Between a motor and a ball screw runs a coupling at 720 rpm. With the machine's outer covers off, fingers and loose leads must be kept away from it.

Distances run from the screw support's end face toward the motor; heights are from the shaft axis.

- The motor mount's face stands at 31 mm.
- The screw support is 60 mm wide up to 10 mm above the axis, and 34 mm wide from there up to 18 mm. On each of its shoulders a screw head 10 mm in diameter starts 1 mm behind the end face and reaches 14.5 mm above the axis.
- A 19 mm square lock nut turns between 2 and 10 mm, and a 25 mm diameter coupling from 15 mm into the mount. The head of the coupling's clamp screw stands out a little, and swings at a radius of 13.1 mm.
- The cast floor lies 25 mm below the axis, between walls 90 mm apart. From 21 mm onward it drops by another 6 mm.
- The floor can take threads 8 mm deep.
- A carriage passes over, its underside 21 mm above the axis.
- On one of each machine's two such drives, a screwed-on bellows bracket bridges the room from 27 mm onward, 18 mm above the axis.
- The guard must come off from above with a hand tool.
- Dust and some grease; 200 a year.

The room above the coupling decides the shape: its clamp screw's head swings up to 13.1 mm and the carriage passes at 21 mm. A flat-topped hood of 1.5 mm sheet fits between them, with its inner face at 15 mm. That leaves 1.9 mm to the screw's head and 4.5 mm to the carriage. Under the bellows bracket 1.5 mm is left; there the bracket must be unscrewed before the guard can be lifted out.

The guard is laser cut from DC01, folded four times and zinc plated. It is 30 mm long in the 31 mm gap, so slits of 0.5 mm remain at its ends. Above each shoulder of the screw support there is also an opening 11 mm wide and 5 mm high, but a screw head fills most of it. No finger gets in, and a thin lead could only be pushed in end first. Inside it is 56 mm wide. Its feet turn outward to 88 mm overall, which fits between the walls.

Each foot has one 4.5 mm hole for an M4 screw. The holes stand 5 mm off the guard's middle, toward the screw support. There they are near the middle of the part of the foot that rests on the higher floor, so tightening does not tip the guard into the drop.

The model, in FreeCAD:

```python
"""Coupling guard.

x runs along the shaft, away from the motor, from the screw's shoulder; the support's end face is at x = -25.
z is the height from the shaft axis.
"""

import math

import FreeCAD as App
import Part
from FreeCAD import Vector

ALONG = Vector(1, 0, 0)
CLEAR = {3: 3.4, 4: 4.5, 5: 5.5, 6: 6.6, 8: 9, 10: 11, 12: 13.5}
SHEET = 1.5
SUPPORT_Z = -25
LANE_W = 90
GUARD_W, GUARD_L, GUARD_X, GUARD_TOP = 56, 30, -40.5, 15


def pair(span, middle=0):
    return (middle - span / 2, middle + span / 2)


def outline(corners):
    """A face through corners (point, radius); the rounded corners are right angles."""
    points = [p for p, radius in corners]
    bends = []
    for i, (p, radius) in enumerate(corners):
        a = (points[i - 1] - p).normalize()
        b = (points[(i + 1) % len(points)] - p).normalize()
        middle = p + (a + b) * (radius * (1 - math.sqrt(0.5)))
        bends.append((p + a * radius, middle, p + b * radius))
    edges = []
    for i, (start, middle, end) in enumerate(bends):
        edges.append(Part.makeLine(bends[i - 1][2], start))
        if corners[i][1]:
            edges.append(Part.Arc(start, middle, end).toShape())
    return Part.Face(Part.Wire(edges))


def both_sides(half):
    return half + [(-u, v) for u, v in half[::-1]]


def folded(path, x, width, t=SHEET):
    """A folded strip, width wide about x: path is one face, and the metal lies to its left."""
    points = [Vector(x - width / 2, u, v) for u, v in path]
    ways = [(b - a).normalize() for a, b in zip(points, points[1:])]
    near, far = [], []
    for p, a, b in zip(points, ways[:1] + ways, ways + ways[-1:]):
        q = p + ALONG.cross(a + b) * (t / (1 + a.dot(b)))
        turn = a.cross(b).x
        radii = (0, 0) if abs(turn) < 1e-6 else (2 * t, t) if turn > 0 else (t, 2 * t)
        near.append((p, radii[0]))
        far.append((q, radii[1]))
    return outline(near + far[::-1]).extrude(ALONG * width)


half = [(1 - LANE_W / 2, SUPPORT_Z), (-GUARD_W / 2, SUPPORT_Z), (-GUARD_W / 2, GUARD_TOP)]
guard = folded(both_sides(half), GUARD_X, GUARD_L)
foot_holes = [
    Part.makeCylinder(CLEAR[4] / 2, SHEET, Vector(GUARD_X + 5, y, SUPPORT_Z)) for y in pair(GUARD_W + 19)
]

result = guard.cut(foot_holes)
Part.show(result)
```
